Upright members in the sides of a sweeper's body carry the hinges of a door and two hatches, and hold the roof rail up. Each stands between a lower and an upper rail, both 38.1 mm square tubes, with 688.6 mm clear between them. The most crowded one has a door hinge line ahead and a hatch hinge line behind, 30 mm apart, and each hinge needs 5.5 mm for its fixed leaf. The door weighs about 12 kg on hinges 100 and 440 mm above the lower rail, and someone may lean on its free edge, 0.8 m out, with 300 N. Four per machine, 600 a year, in damp air.

The two hinge lines leave 30 - 2 x 5.5 = 19 mm fore and aft, so a square tube like the rails does not fit. I take 38.1 x 19.05 mm tube with a 3 mm wall. Its wide side matches the rails, and its narrow side fits between the hinges, whose leaves are welded to its faces.

The deep direction also points the right way. An open door stands straight out from the body and pulls the pillar sideways. Door weight and a leaning person give about 290 N m, shared by two hinges 340 mm apart. The pillar then bends with 104 N m at the upper hinge, or about 40 MPa, so S235 is ample.

Each piece is sawn square to length. An 8 mm vent near the foot lets hot air out while the ends are welded shut.

The model, in FreeCAD:

```python
"""Side pillar. x runs across the machine and y rearward, both from the pillar's axis; z runs up from the road, and the top of the lower rail is at z = 600.3."""

import FreeCAD as App
import Part
from FreeCAD import Vector

TUBE, TUBE_WALL = 38.1, 3
BELT_Z = 486
SILL_H = 76.2
FRAME_Z = BELT_Z + SILL_H  # top of the chassis, on which the lower rail lies
PILLAR_FOOT_Z = FRAME_Z + TUBE
TOP_RAIL_Z = 1308
SIDE_PILLAR_W = 19.05


def rounded_bar(width, height, radius, start, end):
    bar = Part.makeBox(width, height, end - start, Vector(-width / 2, -height / 2, start))
    corners = [e for e in bar.Edges if e.BoundBox.ZLength > (end - start) / 2]
    return bar.makeFillet(radius, corners)


def box_tube(width, height, wall, start, end):
    outer = rounded_bar(width, height, 1.5 * wall, start, end)
    inner = rounded_bar(width - 2 * wall, height - 2 * wall, wall / 2, start, end)
    return outer.cut(inner)


piece = box_tube(TUBE, SIDE_PILLAR_W, TUBE_WALL, PILLAR_FOOT_Z, TOP_RAIL_Z - TUBE / 2)
vent = Part.makeCylinder(8 / 2, TUBE_WALL, Vector(0, SIDE_PILLAR_W / 2, PILLAR_FOOT_Z + 30), Vector(0, -1, 0))

result = piece.cut(vent)
Part.show(result)
```
